Cover for the control board on a motor's side. Positions (x, y): mm behind the mounting face, offset from centreline, positive upward when seen from outside with the mounting face at the right. Heights from the shaft axis.

- Motor side at 21, board top at 29. Width 42 at most.
- The board and its tray stand inside: 37.8 wide, narrowing forward of 14.5 to 28.6 wide at 4.6. The board runs on under the rear cover.
- Posts with M2 threads at (49.3, 13.4), (10, 12), (10, -12): 4.6 mm thick up to 30 high, then 3.15 mm up to 31.5.
- Headers: 9.9 x 4.5 at (39.6, 7.95); 9.1 x 5.9 at (39.6, -0.1) and (39.6, -9); 8.4 x 14 at (16.3, 0); a stepped one, 18.1 wide from 25.1 to 30.7 and 8.6 wide from 23.5 to 25.1. The lowest is 35 high.
- Light pipes 4.8 x 2.4 at (28.3, -12.1) and (20.3, -12.1).
- A rear cover starts at 58.3, roof underside 34 high, top 36. The joint must stay level.
- A 0.25 mm film covers the top and hides the screws. It is 37.4 wide, narrows forward of 14.3 to 30 wide at 4.2, and runs on across the joint.
- Flame-retardant, about 80 °C. 30,000 a year.

No heat has to leave through this cover, but it needs seven close openings. A moulding forms them all at once, and PC-ABS V0 meets the flame and temperature demands.

Walls are 1.75 mm with 0.75° draft. The top is at 36 mm, level with the rear cover, and recessed 0.25 mm for the film. Port openings leave 0.2 mm round each header, with a 0.5 mm lead-in underneath because the cover is lowered over all of them together.

Three wells sink the screws below the film. Each has a 1.5 mm floor with a 3.35 mm hole, through which the post's thin end passes flush. The screw's washer therefore tightens on metal and the plastic is not crushed. The cost is that the cover is held without a designed squeeze.

Six ribs reach 1.5 mm past the rear edge, 0.2 mm under the rear cover's roof, and stop this cover from rising further than that at the joint. They don't stop it from sinking. The foot stays 0.3 mm off the motor, so the cover rests only on its posts, and a hard push on the rear corner that has no post can lower it by up to 0.3 mm. The joint then isn't level, so the part as drawn misses that need. The foot must reach 0.2 mm lower along the last 8 mm at that corner: it then lands on the motor after 0.1 mm, and the cover still rests only on its posts until it is pushed.

CAD program (FreeCAD, mm):

```python
"""Drive cover. x = 0 lies in the mounting face and x is negative behind it, so the brief's x has a minus sign here; y is the offset, and z the height from the shaft axis.

Three wells under the film, here called the overlay, sit on the posts, whose thin ends pass through their floors: the screws tighten on metal.
"""

import math
import FreeCAD as App
import Part
from FreeCAD import Vector

FRAME = 42
HALF = FRAME / 2
FRONT_CAP_L = 10
SHEET_T = 0.5
STATOR_SHEETS = 58
STACK_L = STATOR_SHEETS * SHEET_T
REAR_CAP_L = 9
BASE_L = 10
STACK_FRONT = -FRONT_CAP_L
STACK_REAR = STACK_FRONT - STACK_L
MOTOR_REAR = STACK_REAR - REAR_CAP_L
SEAM = MOTOR_REAR - BASE_L
ROOT_R = 0.5
LIP_H = 1.5
LIP_PLAY = 0.2
COVER_SCREWS = [(-49.3, 13.4), (-10, 12), (-10, -12)]
FILM_T = 0.25
PANEL_HALF = 19.5
PANEL_TOP, BEVEL_FOOT, COVER_WALL = 36, 33, 1.75
PANEL_SEAT = PANEL_TOP - FILM_T
PANEL_UNDER = PANEL_SEAT - COVER_WALL
COVER_FOOT, COVER_DRAFT = HALF + 0.3, 0.75
COVER_SHOULDER, COVER_NOSE, COVER_NOSE_HALF = -14.2, -1.9, 16.5
WELL_D, WELL_BOSS_D, WELL_FOOT, WELL_FLOOR, COVER_CLEAR = 4.8, 6.8, 30, 1.5, 3.35  # screws under the overlay
WELL_SEAT = WELL_FOOT + WELL_FLOOR
TONGUES, TONGUE_W, TONGUE_T, TONGUE_ROOT = (8, 12, 16), 1.1, 1.2, 2.5
OVERLAY_BACK, OVERLAY_HALF = -70.8, 18.7
OVERLAY_SHOULDER = -14.3
OVERLAY_NOSE = -4.2
OVERLAY_NOSE_HALF = 15
OVERLAY_PLAY = 0.25
PORT_PLAY = 0.2
PORT_LEAD_IN = 0.5
SERIAL_X = -39.6
RS232_AT = (SERIAL_X, 7.4)
RS232_SIZE = (9.9, 4.5, 6)
RS232_OFF = 0.55
RS485_AT = [(SERIAL_X, -0.1), (SERIAL_X, -9)]
RS485_SIZE = (9.1, 5.9, 7)
SUPPLY_AT = (-27.6, 0)
SUPPLY_OUTLINE = [(-3.1, 9.05), (2.5, 9.05), (2.5, 4.3), (4.1, 4.3)]
IO_AT, IO_SIZE, IO_OFF = (-16.9, 0), (8.4, 14, 9.6), 0.6  # JST PUD
LAMPS_AT, LAMP_SIZE = [(-28.3, -12.1), (-20.3, -12.1)], (5, 2.6)


def both_sides(half):
    """A whole outline from its upper half."""
    return [(x, -y) for x, y in half] + half[::-1]


def outline(points, z):
    """A closed wire through these corners at height z."""
    corners = [Vector(x, y, z) for x, y in points]
    return Part.makePolygon(corners + corners[:1])


def slope(length, angle):
    return length * math.tan(math.radians(angle))


def edges_at(part, z):
    return [e for e in part.Edges if all(abs(v.Z - z) < 0.001 for v in e.Vertexes)]


def upright_edges(part):
    return [e for e in part.Edges if abs(e.Vertexes[-1].Z - e.Vertexes[0].Z) > 1]


def overlay_outline(z, more=0):
    half = OVERLAY_HALF + more
    return outline(both_sides([(OVERLAY_BACK - more, half), (OVERLAY_SHOULDER, half), (OVERLAY_NOSE + more, OVERLAY_NOSE_HALF + more)]), z)


def cover_plan(inset, z, back=SEAM - 1):
    """The drive cover's plan, drawn in by inset on all sides but the back, which runs past the seam."""
    turn = (HALF - COVER_NOSE_HALF) / (COVER_NOSE - COVER_SHOULDER)
    shift = inset * ((1 + turn ** 2) ** 0.5 - 1) / turn
    shoulder, nose = COVER_SHOULDER - shift, COVER_NOSE - inset
    return outline(both_sides([(back, HALF - inset), (shoulder, HALF - inset), (nose, HALF - inset - turn * (nose - shoulder))]), z)


def box_outline(at, size, more=0):
    return [(at[0] + x, at[1] + y) for x, y in both_sides([(-size[0] / 2 - more, size[1] / 2 + more), (size[0] / 2 + more, size[1] / 2 + more)])]


def panel_ports(play=PORT_PLAY):
    supply = [(SUPPLY_AT[0] + x + (play if x > 0 else -play), y + play) for x, y in SUPPLY_OUTLINE]
    return [box_outline((RS232_AT[0], RS232_AT[1] + RS232_OFF), RS232_SIZE, play), *[box_outline(at, RS485_SIZE, play) for at in RS485_AT],
            both_sides(supply), box_outline((IO_AT[0] + IO_OFF, IO_AT[1]), IO_SIZE, play)]


lean, boss_h = slope(BEVEL_FOOT - COVER_FOOT, COVER_DRAFT), PANEL_UNDER - WELL_FOOT

cover = Part.makeLoft([cover_plan(0, COVER_FOOT), cover_plan(lean, BEVEL_FOOT), cover_plan(HALF - PANEL_HALF, PANEL_TOP)], True, True)
cover = cover.makeFillet(1.2, [e for e in upright_edges(cover) if e.CenterOfMass.x > COVER_SHOULDER - 1])
# the seam is cut flat
cover = cover.cut(Part.makeBox(5, 2 * FRAME, 2 * PANEL_TOP, Vector(SEAM - 5, -FRAME, 0)))
cavity = Part.makeLoft([cover_plan(COVER_WALL, COVER_FOOT), cover_plan(COVER_WALL + lean, BEVEL_FOOT - 0.5), cover_plan(COVER_WALL + lean + 0.7, PANEL_UNDER)], True, True)
cover = cover.cut(cavity)
cover = cover.makeFillet(ROOT_R, [e for e in edges_at(cover, PANEL_UNDER) if e.CenterOfMass.x > SEAM + 1])
cover = cover.cut(Part.Face(overlay_outline(PANEL_SEAT, OVERLAY_PLAY)).extrude(Vector(0, 0, FILM_T)))

for x, y in COVER_SCREWS:
    cover = cover.fuse(Part.makeCone(WELL_BOSS_D / 2, WELL_BOSS_D / 2 + slope(boss_h, 1), boss_h, Vector(x, y, WELL_FOOT)))
cover = cover.removeSplitter()
for x, y in COVER_SCREWS:
    cover = cover.cut(Part.makeCylinder(COVER_CLEAR / 2, WELL_FLOOR, Vector(x, y, WELL_FOOT)))
cover = cover.makeFillet(ROOT_R, [e for e in edges_at(cover, PANEL_UNDER) if isinstance(e.Curve, Part.Circle)])
for x, y in COVER_SCREWS:
    cover = cover.cut(Part.makeCone(WELL_D / 2, WELL_D / 2 + slope(boss_h, 1), boss_h + WELL_FLOOR, Vector(x, y, WELL_SEAT)))

# six ribs reach under the rear cover's top and stop this cover from rising at the seam
top = PANEL_UNDER - LIP_PLAY
tongue = [(SEAM - LIP_H, top - TONGUE_T), (SEAM + 1, top - TONGUE_T), (SEAM + TONGUE_ROOT, PANEL_UNDER), (SEAM, PANEL_UNDER), (SEAM, top), (SEAM - LIP_H, top)]
for y in TONGUES:
    for side in (1, -1):
        corners = [Vector(x, side * y - TONGUE_W / 2, z) for x, z in tongue]
        rib = Part.Face(Part.makePolygon(corners + corners[:1])).extrude(Vector(0, TONGUE_W, 0))
        cover = cover.fuse(rib)
cover = cover.removeSplitter()

# the ports widen by 1 degree towards the overlay
for port, wide in zip(panel_ports(), panel_ports(PORT_PLAY + slope(COVER_WALL, 1))):
    cover = cover.cut(Part.makeLoft([outline(port, PANEL_UNDER), outline(wide, PANEL_SEAT)], True, True))
for port, mouth in zip(panel_ports(), panel_ports(PORT_PLAY + PORT_LEAD_IN)):
    cover = cover.cut(Part.makeLoft([outline(mouth, PANEL_UNDER), outline(port, PANEL_UNDER + PORT_LEAD_IN)], True, True))
for x, y in LAMPS_AT:
    lamp = Part.makeBox(LAMP_SIZE[0], LAMP_SIZE[1], COVER_WALL, Vector(x - LAMP_SIZE[0] / 2, y - LAMP_SIZE[1] / 2, PANEL_UNDER))
    cover = cover.cut(lamp.makeFillet(0.3, upright_edges(lamp)))

result = cover
Part.show(result)
```
